- Two of these hold a fixed axle between a chamber wall and a brace in a pool cleaner, one at each end.
- Axle: stainless, 6 mm diameter, 127 mm long, ends chamfered 0.5 mm. It doesn't turn.
- Seat in the chamber wall: 12.1 mm bore, 2.3 mm wall, free space behind.
- Seat in the brace: 12.15 mm bore, narrowing to 12.0 mm, 8 mm deep and open behind; a 45-degree lead-in widens its mouth to 14 mm.
- The two inner faces round these seats are 115.95 mm apart at the axle's height; above and below it, the chamber wall leans inward with 0.5 degrees of draft. Moving parts leave 1.8 mm free in front of the first and 1.95 mm in front of the second. From about 10 mm off the axle's centre, sliding seals run on the chamber wall itself.
- The axle must not slide endways by more than about 0.3 mm.
- Radial load about 10 N a side; chlorinated water.
- The owner may pull them off; 80,000 a year.

One plug has to suit both ends, so its shape follows the tighter of the two places. It is moulded in acetal, which is tough enough to be pressed on a steel bar and pulled off again.

The blind bore is 5.94 mm, a press of 0.06 mm on the axle, and 7 mm deep. With the axle on both floors, the plugs' inner faces are 127 - 14 = 113 mm apart. Two 1.4 mm flanges then leave 115.95 - 113 - 2.8 = 0.15 mm at the axle's height. At the flange's edge the chamber wall's draft takes 8.5 x tan 0.5° = 0.07 mm of this, so the end play is 0.08 mm.

The flange is 17 mm across, so it can't follow the plug through its seat, and 1.4 mm fits the 1.8 mm space. Its edge is 8.5 mm from the centre, inside the path of the seals. The body is 12 mm with draft and a chamfered nose, and fills the brace's 8 mm seat.

The model, in CadQuery:

```python
"""Shaft plug. Pressed on an end of the axle; its flange keeps it in the chamber's wall or the brace."""

from math import radians, tan
import cadquery as cq

DRAFT = 0.5
AXLE_D = 6
PRESSED_D = AXLE_D - 0.06
PLUG_D = 12
PLUG_L = 9.4
PLUG_DEPTH = 7
FLANGE_T = 1.4


def slope(height, angle=DRAFT):
    return height * tan(radians(angle))


def half_section(*points):
    """A sketch of (radius, height) points, to be revolved about Z."""
    return cq.Workplane("XZ").polyline(points).close()


inner, outer = PRESSED_D / 2, PLUG_D / 2
plug = half_section(
    (inner + 0.5, 0), (outer + 2.5, 0), (outer + 2.5, FLANGE_T), (outer, FLANGE_T), (outer - slope(PLUG_L), PLUG_L - 0.6),
    (outer - 0.7, PLUG_L), (0, PLUG_L), (0, PLUG_DEPTH), (inner, PLUG_DEPTH), (inner, 0.5),
).revolve(360, (0, 0, 0), (0, 1, 0))

result = plug
```
